A track unit's foremost pair of road wheels needs an axle. It passes crosswise through the frame's bottom tube, 50.8 mm outside with a 3 mm wall, 12 mm above the tube's axis, and does not turn. The tube's middle plane is the datum.

Each wheel's inner face stands 47 mm from it, and the wheel is 50 mm wide. Counting outward from that face, a lip seal for a 32 mm shaft fills the first 7 mm, a 6005 bearing (bore 25) sits from 8 to 20 mm and a 6004 (bore 20) from 24 to 36 mm. An M10 × 25 bolt with a 4 mm washer must clamp the outer bearing's inner ring. Bearings should slide on by hand.

On a ridge one wheel may take the unit's full 3,000 N. Mud and water reach everything inboard of the seals. 3,000 a year.

Bearings and seal set the steps, so the question is whether they leave enough steel. I take a 33 mm body, just over the seal's 32 mm land. With 3,000 N at the wheel's middle, 72 mm out, the bending is 3,000 × 72 = 216 N·m even if I reckon it right to the tube's middle plane, or 61 MPa. That leaves S355 bright bar ample, and it welds well to the tube.

It is one piece, 165 mm long, turned alike at both ends. The seats are 0.04 mm under the bearing bores for a hand fit. Each end stops 35.5 mm from the wheel's inner face, 0.5 mm short of the outer bearing, so the washer clamps the ring and not the axle. The thread is 27 mm deep for the bolt's 20.5 mm of engagement.

A taper from 29 to 32 mm leads the seal's lip onto its land. The land is turned and not hardened, so grit will wear it in time.

CAD program (CadQuery, mm):

```python
"""Road axle."""

import cadquery as cq

ROAD_Y = 47
INNER_BEARING, OUTER_BEARING = (25, 47, 12, 32), (20, 42, 12, 27)  # 6005-2RS and 6004-2RS: bore, outside, width, inner ring
INNER_AT, OUTER_AT = 8, 24  # from the wheel's inner face
WHEEL_SEAL, SEAL_RAMP = (32, 47, 7), (29, 2.6)  # TC lip seal, and the spindle's lead-in for it to DIN 3760: small end, length
SLIP = 0.04
AXLE_D, SPINDLE_L, SPINDLE_TAP, RUN_OUT = 33, 35.5, 27, 6  # stepped spindles with an M10 end bolt


def section(*points):
    """Half of a round piece's section, as (radius, height)."""
    return cq.Workplane("XZ").polyline(points).close()


def spindle_steps(at):
    """A wheel spindle from its tip to the seal's land, for a wheel whose inner face stands at that height."""
    small, large, land, end = (OUTER_BEARING[0] - SLIP) / 2, (INNER_BEARING[0] - SLIP) / 2, WHEEL_SEAL[0] / 2, at + SPINDLE_L
    return [(small - 0.5, end), (small, end - 0.5), (small, at + OUTER_AT), (large - 0.5, at + OUTER_AT), (large, at + OUTER_AT - 0.5),
            (large, at + INNER_AT), (SEAL_RAMP[0] / 2, at + INNER_AT), (land, at + INNER_AT - SEAL_RAMP[1]), (land, at - 1), (AXLE_D / 2, at - 1.5)]


def tapped(d, depth, end):
    """A blind thread in the end of a shaft, with its drilled run-out."""
    core, drilled = {10: 8.5, 12: 10.2}[d] / 2, depth + RUN_OUT
    return section(*((r, end - h) for r, h in ((0, 0), (d / 2, 0), (d / 2, depth), (core, depth), (core, drilled), (0, drilled + 0.6 * core))))


wheel_y = ROAD_Y

axle = (
    section((0, 0), (0, wheel_y + SPINDLE_L), *spindle_steps(wheel_y), (AXLE_D / 2, 0))
    .revolve(360, (0, 0, 0), (0, 1, 0))
    .cut(tapped(10, SPINDLE_TAP, wheel_y + SPINDLE_L).revolve(360, (0, 0, 0), (0, 1, 0)))
    .mirror("XY", union=True)
)

result = axle
```
